This tray is the floor and sides of a 2 kg plug-in power supply for damp indoor air; 200,000 a year. Datum: rear edge of the underside, mid-width; x across, y forward, z up.

The shelf takes a case 105 wide, 265 long, on 90 degree V rails: ridges at x ±51.4, z 4.2, from the rear to y 238.

The lid rests at z 36 outside x ±46, with M2.5 screws at x ±48.7, y 49, 141, 218. Its rear wall, y 0 to 0.8, has two at x ±48.5, z 19.5. From y 235 forward it is cut away on the -x side, where a 40 mm fan, x -45.3 to -5.3, y 236 to 264, lifts out.

The front unit slides in with its bolt, 1.5 thick at z 30.9, standing out through the +x side back to y 244.2. Countersunk M2.5 screws at y 260.5, z 7 and 27 each side, and below at x 31.5, y 252.5, pass on a 100 N pull.

Clinched board posts, barrel 5.4: (19.5,8), (17.5,79), (11,236), (-42,8), (-40,135), (16,190.5).

A long open tray with many holes, at this volume, is a progressive-die part. I use 0.8 mm DC01 steel, zinc plated against damp.

The walls fold up to z 36 and turn inward as lips to x 46, which gives the lid its seat. The lip on the -x side ends at y 238; beside the fan the wall has a plain edge. At the rear a tab folds in from each wall behind the lid's rear wall. Eight extruded collars, 0.8 high, double the sheet to 1.6 mm of thread, about 3.5 turns of M2.5.

Each wall has a V-groove 1.3 deep at z 4.2, which clears a rail 1.1 into the case. It ends at y 240, 2 mm past the rail. Three groove bends cannot run straight into a flat wall, so there is a relief there, and ahead of it a 1 mm slit parts floor and wall.

The bolt's slot is 2 mm high and open at the front, so the front unit slides in with its bolt in place. Screw holes in the sides and floor are countersunk, so nothing rubs in the bay.

The model, in FreeCAD:

```python
"""Base."""

import FreeCAD as App
import Part
from FreeCAD import Vector
from math import hypot, radians, sqrt, tan

WIDTH, HEIGHT, LENGTH = 105, 40.8, 265
SHEET, BEND_R = 0.8, 0.5
SIDE, MIDDLE, BEND = WIDTH / 2, HEIGHT / 2, BEND_R + SHEET
WALL_TOP, LIP_X, STEP_X = 36, 46, 45.5  # the cover steps down on to the base's lips
LIP_ENDS = {-1: 238, 1: LENGTH}
RELIEF = 1
TAB_Z = (7.4, 33.2)  # rear tabs, behind the grille
GROOVE_Z, GROOVE_DEEP, GROOVE_END = 4.2, 1.3, 240  # for the bay's rail; open at the rear, it stops short of the front
GROOVE_V = GROOVE_DEEP + BEND * (sqrt(2) - 1)  # its depth without the rounding
GROOVE_TOP, FLOOR_X = 6.8, SIDE - BEND - 0.5  # the groove's three bends end at a relief, and ahead of that a slit under the case parts floor and wall
THREAD, CLEAR, HEAD, COLLAR = 2.5, 2.9, 4.1, 0.8
LEDGE_SCREWS = [(side * 48.7, y) for side in (-1, 1) for y in (49, 141, 218)]
REAR_SCREWS = [(side * 48.5, 19.5) for side in (-1, 1)]
FRONT_SCREW_Y, SIDE_SCREW_Z, SIDE_HOLE = 260.5, (7, 27), (17, 2)
PLATE_X = SIDE - SHEET
PIVOT = (31.5, 258.5)
FOOT_SCREW = (PIVOT[0], 252.5)  # in line with the pull on the pin at PIVOT, on which the front unit's handle turns
RAIL_PITCH = 21
RAIL_Z = (MIDDLE - RAIL_PITCH / 2, MIDDLE + RAIL_PITCH / 2)
CATCH_Y = (244.2, 254.2)
CATCH_Z = RAIL_Z[1]
CATCH_WAY = CATCH_Y[0] - 0.7
EARTH_POSTS = [(19.5, 8), (17.5, 79)]
POSTS, POST_D = [*EARTH_POSTS, (11, 236), (-42, 8), (-40, 135), (16, 190.5)], 5.4

X, Y, Z = Vector(1, 0, 0), Vector(0, 1, 0), Vector(0, 0, 1)


def slab(xs, ys, zs):
    """A box between two values of each coordinate."""
    size = [abs(b - a) for a, b in (xs, ys, zs)]
    return Part.makeBox(*size, Vector(min(xs), min(ys), min(zs)))


def wall_line(inset):
    """The base's outer face, or a face so far inside it: from the floor's middle, over the groove, to the right lip."""
    x, half = SIDE - inset, GROOVE_V - (SHEET - inset) * tan(radians(22.5))
    return [(0, inset), (x, inset), (x, GROOVE_Z - half), (x - half, GROOVE_Z), (x, GROOVE_Z + half), (x, WALL_TOP - inset), (LIP_X, WALL_TOP - inset)]


def along(corners):
    """A filter for the edges that run through these corners, given in x and z."""
    return lambda edge: any(hypot(edge.CenterOfMass.x - x, edge.CenterOfMass.z - z) < 0.01 for x, z in corners)


def countersunk(point, direction):
    """A countersunk screw's hole through the sheet, from its head's face inwards."""
    hole = Part.makeCylinder(CLEAR / 2, SHEET, point, direction)
    return hole.fuse(Part.makeCone(HEAD / 2, 0, HEAD / 2, point, direction))


outer, inner = wall_line(0), wall_line(SHEET)
wide = [*outer[1:3], inner[3], *outer[4:6]]
tight = [*inner[1:3], outer[3], *inner[4:6]]
profile = [Vector(x, 0, z) for x, z in [*outer, *inner[::-1], outer[0]]]
base = Part.Face(Part.makePolygon(profile)).extrude(Y * LENGTH)
base = base.makeFillet(BEND, list(filter(along(wide), base.Edges)))
base = base.makeFillet(BEND_R, list(filter(along(tight), base.Edges)))
base = base.fuse(base.mirror(Vector(), X)).removeSplitter()

for side in (-1, 1):  # ahead of the groove the wall is flat down to its foot
    base = base.cut(slab((side * FLOOR_X, side * SIDE), (GROOVE_END, LENGTH), (0, SHEET)))
    base = base.cut(slab((0, side * SIDE), (GROOVE_END, LENGTH), (SHEET, GROOVE_TOP)))
    base = base.fuse(slab((side * PLATE_X, side * SIDE), (GROOVE_END + RELIEF, LENGTH), (0, GROOVE_TOP)))

base = base.cut(slab((-SIDE, SIDE), (0, RELIEF), (TAB_Z[1], WALL_TOP)))
base = base.cut(slab((-SIDE, SIDE), (0, SHEET + BEND + 0.5), (TAB_Z[0] - RELIEF, TAB_Z[1] + RELIEF)))
base = base.cut(slab((-SIDE, 0), (LIP_ENDS[-1], LENGTH), (WALL_TOP - BEND - 0.5, WALL_TOP)))
base = base.fuse(slab((-SIDE, -PLATE_X), (LIP_ENDS[-1] + 2 * RELIEF, LENGTH), (WALL_TOP - 2 * BEND, WALL_TOP)))  # plain edge beside the fan
base = base.cut(slab((0, SIDE), (CATCH_WAY, LENGTH), (CATCH_Z - 1, CATCH_Z + 1)))  # the catch's way out

# a rear tab: the wall's end, a bend and its leg
centre = Vector(SIDE - BEND, SHEET + BEND, TAB_Z[0])
halfway = Vector(1, -1, 0) / sqrt(2)
wall_end = SHEET + BEND + 0.5
p1 = Vector(SIDE, wall_end, TAB_Z[0])
p2 = centre + X * BEND
p3 = centre - Y * BEND
p4 = Vector(STEP_X, SHEET, TAB_Z[0])
p5 = Vector(STEP_X, 2 * SHEET, TAB_Z[0])
p6 = centre - Y * BEND_R
p7 = centre + X * BEND_R
p8 = Vector(PLATE_X, wall_end, TAB_Z[0])
outline = [
    Part.LineSegment(p1, p2),
    Part.Arc(p2, centre + halfway * BEND, p3),
    Part.LineSegment(p3, p4),
    Part.LineSegment(p4, p5),
    Part.LineSegment(p5, p6),
    Part.Arc(p6, centre + halfway * BEND_R, p7),
    Part.LineSegment(p7, p8),
    Part.LineSegment(p8, p1),
]
tab = Part.Face(Part.Wire([line.toShape() for line in outline])).extrude(Z * (TAB_Z[1] - TAB_Z[0]))
base = base.fuse(tab).fuse(tab.mirror(Vector(), X)).removeSplitter()

# side screws, and the hole through both walls
for z in SIDE_SCREW_Z:
    base = base.cut(countersunk(Vector(SIDE, FRONT_SCREW_Y, z), -X))
    base = base.cut(countersunk(Vector(-SIDE, FRONT_SCREW_Y, z), X))
base = base.cut(Part.makeCylinder(SIDE_HOLE[1] / 2, WIDTH, Vector(-SIDE, FRONT_SCREW_Y, SIDE_HOLE[0]), X))

# extruded and tapped holes in the lips and the rear tabs
for x, y in LEDGE_SCREWS:
    base = base.fuse(Part.makeCylinder((THREAD + SHEET) / 2, COLLAR, Vector(x, y, WALL_TOP - SHEET), -Z))
    base = base.cut(Part.makeCylinder(THREAD / 2, SHEET + COLLAR, Vector(x, y, WALL_TOP), -Z))
for x, z in REAR_SCREWS:
    base = base.fuse(Part.makeCylinder((THREAD + SHEET) / 2, COLLAR, Vector(x, 2 * SHEET, z), Y))
    base = base.cut(Part.makeCylinder(THREAD / 2, SHEET + COLLAR, Vector(x, SHEET, z), Y))

# the floor's holes
base = base.cut(countersunk(Vector(*FOOT_SCREW, 0), Z))
for x, y in POSTS:
    base = base.cut(Part.makeCylinder(POST_D / 2, SHEET, Vector(x, y, 0)))

result = base
Part.show(result)
```
